Two square aluminium tubes slide over each other in a lifting mast, and eight of these parts, two on each face of the inner tube near its top, keep them apart and let them run. Each one sits in a 10 mm reamed hole through the inner tube's 3 mm wall, 15 mm below the tube's end and 26 mm from the face's middle, where the flat ends at 38.8 mm, at the edge of a flute 2.4 mm wide and 0.4 mm deep. The outer tube's inner face lies 5.2 mm away, give or take 0.4 mm from one pair of tubes to the next, yet the play must stay at 0.05 mm a side. The load is up to 200 N on each at 20 mm/s, outdoors and without upkeep; 320 are needed a year.

The pad must slide dry on aluminium and keep its size in damp air. Acetal does both, where nylon would swell and use up a play of 0.05 mm.

I turn it as a mushroom. The head is 26 mm across, which stays on the face's flat but for a harmless 0.2 mm over the flute's edge, and 5.15 mm thick for the nominal gap. Its running face is about 490 mm² inside the chamfer, so 200 N gives 0.4 MPa. The 0.5 mm chamfer on that edge lets it ride over the other tube's end at assembly.

The peg is 10.08 mm for the 10 mm hole, a light press that only has to hold until the outer tube closes over it. It is 3 mm long, so it ends flush inside the wall and leaves the bore free.

The tubes vary far more than the play allows. The head is therefore faced last, in sets, to the measured gap of its own pair. On a lathe that is one shifted zero.

CAD program (OpenSCAD, mm):

```openscad
// Upper slider.

$fn = 96;

INNER = 116;
INNER_WALL = 3;
OUTER = 132;
OUTER_WALL = 2.8;
SLIDER_D = 26;
SLIDER_PEG = 10;
SLIDER_PLAY = 0.05;  // each column's sliders are faced to the measured gap of its own two tubes, less this
SLIDER_T = (OUTER - INNER) / 2 - OUTER_WALL - SLIDER_PLAY;

edge = 0.5;  // chamfer on the peg's tip and the slider's face
peg_r = (SLIDER_PEG + 0.08) / 2;

// (radius, z) points, from the bottom up
UPPER_SLIDER_PROFILE = [
    [0, -INNER_WALL],
    [peg_r - edge, -INNER_WALL],
    [peg_r, -INNER_WALL + edge],
    [peg_r, 0],
    [SLIDER_D / 2, 0],
    [SLIDER_D / 2, SLIDER_T - edge],
    [SLIDER_D / 2 - edge, SLIDER_T],
    [0, SLIDER_T]
];

rotate_extrude()
    polygon(UPPER_SLIDER_PROFILE);
```
